At the back of a delivery robot, two charging strips and an infrared receiver must face the dock through a window in the rear cover. This part holds them and keeps the strips insulated from each other and from the steel chassis.

Datum: floor under the robot's centre, y rearward, z up.

- Cover: outside face at y 250 in the middle, bowed on a 600 mm radius; window 136 × 52 mm with 8 mm corners, centred at z 203.
- Strips: 120 × 14 × 2 mm, round-ended, at z 190 and 216, with M4 studs at x ±40. They must stand 1 mm proud of y 250.
- Receiver: 7 mm nose, 4 mm long, at x 0, z 203, flush with y 250.
- Chassis plate: top at z 171, with M4 nuts at x ±18, y 222.

The strips carry 5 A at 25.6 V. Allow for 100 N if the robot backs into the dock. Number needed: 200 a year, indoors.

Insulation and a shape with seats, ribs and a foot point to one plastic piece. At 200 a year a mould isn't worth its cost, so I print it in PA12.

A face plate of 134 × 50 × 4 mm leaves 1 mm all round in the window. Recesses 1 mm deep hold the 2 mm strips, which then stand 1 mm proud. Plastic remains between them. The studs pass through 4.5 mm holes, and a 7.3 mm hole takes the receiver's nose.

The foot is 60 × 40 × 4 mm with two 4.5 mm holes over the chassis nuts. Two 3 mm gussets at x ±28 tie it to the face and leave the screws open from above.

A 100 N push on the upper strip bends the gussets. The worst height is z 208, where they are 13 mm deep: 100 × 8 / 174 = 5 MPa, even without the face plate's help.

The part in build123d (millimetres):

```python
"""Electrode block. Carries the charging strips and the dock receiver through the rear panel"""

from build123d import *

ADD = Mode.ADD
CUT = Mode.SUBTRACT
Y = Vector(0, 1, 0)
Z = Vector(0, 0, 1)
SIDES = (1, -1)  # the robot's left, then its right


def pair(x, *rest):
    """A place on the left and its mirror image on the right."""
    return [(s * x, *rest) for s in SIDES]


BASE_HALF = 250
STRIP_ZS, STRIP_L, STRIP_W, STUD_X, DOCK_WINDOW = (190, 216), 120, 14, 40, (136, 52)
DOCK_Z = sum(STRIP_ZS) / 2
PLATE_Z = 88
PLATE_T = 6
PLATE_TOP, SPACER_L = PLATE_Z + PLATE_T, 75
SUPPORT_Z = PLATE_TOP + SPACER_L
SUPPORT_T = 2
SUPPORT_TOP = SUPPORT_Z + SUPPORT_T
DOCK_SCREWS = pair(18, 222)


def block(xs, ys, zs, mode=ADD):
    """A block between two values on each axis."""
    with Locations(tuple(sum(span) / 2 for span in (xs, ys, zs))):
        Box(*(abs(b - a) for a, b in (xs, ys, zs)), mode=mode)


def about(size, centre=0):
    return centre - size / 2, centre + size / 2


def peg(d, start, way, length, taper=0):
    """A round solid from start along way; with taper its radius grows as it goes."""
    plane = Plane(start, z_dir=way)
    return Solid.make_cone(d / 2, d / 2 + taper * length, length, plane) if taper else Solid.make_cylinder(d / 2, length, plane)


def rod(d, start, way, length, mode=ADD):
    add(peg(d, start, way, length), mode=mode)


def holes(d, places, z0, z1):
    add([peg(d, (x, y, z0), Z, z1 - z0) for x, y in places], mode=CUT)


def rounded_plan(w, l, r, z, inset=0, centre=(0, 0)):
    with BuildSketch(Plane.XY.offset(z)) as plan:
        with Locations(centre):
            RectangleRounded(w - 2 * inset, l - 2 * inset, r - inset)
    return plan.sketch


def slot_plan(length, width, z, angle=0, centre=(0, 0)):
    with BuildSketch(Plane.XY.offset(z)) as plan:
        with Locations(centre):
            SlotOverall(length, width, rotation=angle)
    return plan.sketch


with BuildPart() as piece:
    extrude(Plane.XZ * rounded_plan(DOCK_WINDOW[0] - 2, DOCK_WINDOW[1] - 2, 7, -BASE_HALF, centre=(0, DOCK_Z)), 4)
    block(about(60), (204, BASE_HALF - 6), (SUPPORT_TOP, SUPPORT_TOP + 4))
    with BuildSketch(*[Plane.YZ.offset(s * 28) for s in SIDES]):
        Polygon((205, SUPPORT_TOP + 2), (BASE_HALF - 6, SUPPORT_TOP + 2), (BASE_HALF - 3, STRIP_ZS[0] - 8), (BASE_HALF - 3, STRIP_ZS[1] + 8), align=None)
    extrude(amount=1.5, both=True)
    holes(4.5, DOCK_SCREWS, SUPPORT_TOP, SUPPORT_TOP + 4)
    rod(7.3, (0, BASE_HALF, DOCK_Z), -Y, 5, CUT)
    for z in STRIP_ZS:
        extrude(Plane.XZ * slot_plan(STRIP_L + 0.6, STRIP_W + 0.6, -BASE_HALF, centre=(0, z)), 1, mode=CUT)
        for s in SIDES:
            rod(4.5, (s * STUD_X, BASE_HALF, z), -Y, 5, CUT)

result = piece.part
```
